Design the upright plate that carries the drives on a circle welder's turning deck. Datum: deck top z = 0, column axis y = 0. Its plane is parallel to the axis.

- Deck: three 9 mm holes at y -40, 25, 90. Its round edge passes under the plate at y 110.
- Gearmotor, outer side: four M8 adjusting bolts at y -40 and 25, z 81 and 151.
- Gearbox, inner side: four M6 screws at y 112 and 160, z 182 and 292; it must shift 1 mm to set its mesh.
- Two spring drums on M10 shoulder screws at z 36, y 187.6 and 253.
- End plate on the edge at y -60: M6 at z 35, 100, 165.
- Covers, M5: inner face y 83, z 60 and 165; outer face y -45 and 70, z 188; top edge, z 301, y 96 and 136.

At full torque the motor's pinion pushes 2,200 N along the plate and 800 N across it, at z 323. 40 a year.

Everything bolts to one flat plate, so it is cut from 16 mm aluminium 6061-T6 and drilled and tapped in a jig, then anodised. The thickness leaves 4 mm of metal on each side of the M8 threads in the lower edge.

The outline follows the loads. A body 200 high carries the motor, a tower to 301 the gearbox, and a low tail, 60 high, the two spring drums. Inside corners have a 12 radius for the cutter.

The 800 N across the plate bends it most. At the lower row of motor bolts the lever is 242, and the section is 245 wide less two 9 mm holes: 194 N m / 9,690 mm³ = 20 MPa. The foot bears more: the lever is 323, and only the 170 from y -60 to 110 stands on the deck, so 258 N m / 7,250 mm³ = 36 MPa, against a yield of some 240. The three M8 screws there sit 8 from the plate's faces and share 258 N m / 8 mm = 32 kN, or 10.8 kN each, within the 17 kN or so to which class 8.8 is tightened. All this is before the end plate helps.

The gearbox holes are 8.5 for M6 screws, which gives 1.25 of movement each way. Motor holes are plain 9 mm, since the bolts' nuts do the setting.

The part in CadQuery (millimetres):

```python
"""Drive plate."""

import math

import cadquery as cq

PITCH = {3: 0.5, 4: 0.7, 5: 0.8, 6: 1, 8: 1.25, 10: 1.5, 12: 1.75, 16: 2, 20: 1.5, 27: 2, 36: 2}
CLEAR = {3: 3.4, 4: 4.5, 5: 5.5, 6: 6.6, 8: 9, 10: 11, 12: 13.5, 16: 17.5}

PLATE = 12
UPPER_Z = 517
DECK_Z = UPPER_Z + PLATE
MODULE = 1.5
GEAR_TEETH = 170
PINION_TEETH = 17
CENTRES = MODULE * (GEAR_TEETH + PINION_TEETH) / 2
GEARBOX_ANGLE = 104
DRIVE_T = 16
DRIVE_FRONT = -60
DRIVE_H = 301
DRIVE_OUTLINE = [(DRIVE_FRONT, 0, 0), (272, 0, 5), (272, 60, 5), (185, 60, 12), (185, DRIVE_H, 5), (85, DRIVE_H, 5), (85, 200, 12), (DRIVE_FRONT, 200, 0)]
DRIVE_SCREWS = [(y, -DRIVE_T / 2) for y in (-40, 25, 90)]
GUSSET_SCREWS = [(-DRIVE_T / 2, z) for z in (35, 100, 165)]
MOTOR_Z = 722
ADJUSTERS = [(y, MOTOR_Z - DECK_Z + z) for y in (-40, 25) for z in (-42, -112)]
CAM_Z = 766
GEARBOX = (0, CENTRES * math.sin(math.radians(GEARBOX_ANGLE)), CAM_Z - DECK_Z)
BACK_SCREWS, SIDE_SCREWS = [(83, 60), (83, 165)], [(-45, 188), (70, 188)]
TRAY_SCREWS = [(-DRIVE_T / 2, y) for y in (96, 136)]
CARRIAGE_Y = 223
LIFT_COIL_R, LIFT_T, LIFT_DRUM_Z = 30, 1.2, 565  # four strips of 0.3, 45 across when free: 73 N at 1290 MPa
LIFT_GAP = 3  # a washer between the strips leaves the coils room to grow as they wind up
LIFT_STRIPS = [CARRIAGE_Y - y for y in (0.5 * LIFT_T, 1.5 * LIFT_T + LIFT_GAP)]
LIFT_DRUMS = [(y + side * (LIFT_COIL_R + LIFT_T / 2), LIFT_DRUM_Z - DECK_Z) for y, side in zip(LIFT_STRIPS, (1, -1))]


def tap(body, face, places, m, deep):
    """A blind thread, with its core hole three pitches deeper."""
    body = body.copyWorkplane(face).pushPoints(places).hole(m, deep)
    return body.copyWorkplane(face).pushPoints(places).hole(m - PITCH[m], deep + 3 * PITCH[m])


side = cq.Workplane("YZ")
bottom = cq.Workplane("YX")
front = cq.Workplane("XZ", origin=(0, DRIVE_FRONT, 0))
top = cq.Workplane("XY", origin=(0, 0, DRIVE_H))

part = cq.Workplane("YZ").polyline([(y, z) for y, z, r in DRIVE_OUTLINE]).close().extrude(-DRIVE_T)
for y, z, r in DRIVE_OUTLINE:
    if r:
        part = part.edges(cq.selectors.NearestToPointSelector((-DRIVE_T / 2, y, z))).fillet(r)

part = tap(part, bottom, DRIVE_SCREWS, 8, 20)
part = tap(part, front, GUSSET_SCREWS, 6, 15)
part = part.copyWorkplane(side).pushPoints(ADJUSTERS).hole(CLEAR[8])
part = part.copyWorkplane(cq.Workplane("YZ", origin=GEARBOX)).rarray(48, 110, 2, 2).hole(8.5)  # room to set the mesh
part = part.copyWorkplane(side).pushPoints(BACK_SCREWS + SIDE_SCREWS).hole(5)
part = tap(part, top, TRAY_SCREWS, 5, 11)
part = part.copyWorkplane(side).pushPoints(LIFT_DRUMS).hole(10)

result = part
```
